A soft foam bumper with contact strips runs across the front of a driverless vehicle and round both corners. It is moulded onto a rigid back, which is the part wanted here.

Datum: the front end plate, the floor and the centre line.
- It is screwed to the frame's sides, flat faces 573 from the centre line, M8 at 50 behind the end plate, heights 85 and 135.
- Two square stubs, 50 wide, stand 60 ahead of the end plate at 250 either way, centred at height 110, to back it.
- Tow eyes reach 45 ahead, at 510.
- Side panels start 72 behind the end plate. A cover starts at height 177.
- Two strips send leads rearward at the middle, heights 70 and 140, through grommets for a 12 mm hole in 3 mm sheet.
- At a touch the foam, not its back, must give: up to 36 mm.
- 40 a year.

I make the back as one U of 3 mm S235, cut by laser. The grommets ask for that thickness, and one piece leaves no joint for the foam to run through.

The face lies on the two stubs, 60 ahead of the end plate and 15 clear of the tow eyes. The wings lie on the frame's sides and end at 70, 2 short of the panels. Each has two 9 mm holes for the M8 screws. The corners have an inside radius of 52, too large for a common brake tool, so they are rolled. That leaves an even bed for foam round the corner.

It runs from 45 to 175 high, which bonds the foam above, between and below both strips. Zinc plating guards it on both sides. Between the stubs 450 mm of face are unbacked; whether it stays stiffer than the foam there is to be tested.

CAD program (build123d, mm):

```python
"""Front carrier."""

from build123d import *

HALF = 575
PANEL_T = 2
FRAME_X = HALF - PANEL_T
BUMPER_TOP = 175
BUMPER = {"front": (192, 58, 120, 70), "rear": (135, 15, 85, 45)}
CARRIER = {"front": (60, 52), "rear": (50, 42)}  # depth and bend radius
CARRIER_T = 3
CARRIER_LOW = 45
WING_SCREW_Z = (85, 135)
WING_SCREW_IN = 20
RIBBON_Z = (70, 140)
LEAD_HOLE = 12
CLEAR = {3: 3.4, 4: 4.5, 5: 5.5, 6: 6.6, 8: 9, 10: 11, 12: 13.5}
RIGHT = (1, 0, 0)
BACK = (0, 1, 0)
UP = (0, 0, 1)
HANGING = (Align.CENTER, Align.CENTER, Align.MAX)


def at(x=0, y=0, z=0, way=UP, across=None, turn=0):
    """A place whose z axis points along way."""
    across = across or (BACK if abs(way[0]) > 0.9 else RIGHT)
    return Plane((x, y, z), x_dir=across, z_dir=way).location * Rot(0, 0, turn)


def drill(points, way, diameter, depth):
    """Holes into the face that looks along way."""
    with Locations(*[at(*point, way) for point in points]):
        Cylinder(diameter / 2, depth, align=HANGING, mode=Mode.SUBTRACT)


def rounded(corners):
    """A sketch through corners (x, y) or (x, y, radius)."""
    with BuildSketch() as shape:
        Polygon(*[corner[:2] for corner in corners], align=None)
        for x, y, *radius in corners:
            if radius:
                fillet(shape.vertices().sort_by_distance((x, y, 0))[0], radius[0])
    return shape.sketch if shape.sketch.face().normal_at().Z > 0 else Sketch([-shape.sketch.face()])


def strip(middle, thickness, radius):
    """The section of a bent sheet along its middle line, with this inside radius."""
    points = [Vector(point) for point in middle]
    ways = [(b - a).normalized() for a, b in zip(points, points[1:])]
    faces = []
    for side in (1, -1):
        corners = []
        for point, a, b in zip(points, ways[:1] + ways, ways + ways[-1:]):
            corner = point + Vector(-a.Y - b.Y, a.X + b.X) * (side * thickness / 2 / (1 + a.dot(b)))
            bend = a.cross(b).Z * side
            corners.append((corner.X, corner.Y) + (() if abs(bend) < 1e-9 else (radius + thickness * (bend < 0),)))
        faces.append(corners)
    return rounded(faces[0] + faces[1][::-1])


def wing_screw_y(end):
    return BUMPER[end][3] - WING_SCREW_IN


def carrier_bend(end):
    x, depth, wing = FRAME_X + CARRIER_T / 2, CARRIER[end][0] + CARRIER_T / 2, BUMPER[end][3]
    return [(-x, wing), (-x, -depth), (x, -depth), (x, wing)]


def wing_screws(end, side, x):
    return [(side * x, wing_screw_y(end), z) for z in WING_SCREW_Z]


def lead_holes(end):
    return [(0, -CARRIER[end][0], z) for z in RIBBON_Z]


end = "front"

with BuildPart() as carrier:
    extrude(Plane.XY.offset(CARRIER_LOW) * strip(carrier_bend(end), CARRIER_T, CARRIER[end][1]), amount=BUMPER_TOP - CARRIER_LOW)
    for side in (-1, 1):
        drill(wing_screws(end, side, FRAME_X), (-side, 0, 0), CLEAR[8], CARRIER_T)
    drill(lead_holes(end), BACK, LEAD_HOLE, CARRIER_T)

result = carrier.part
```
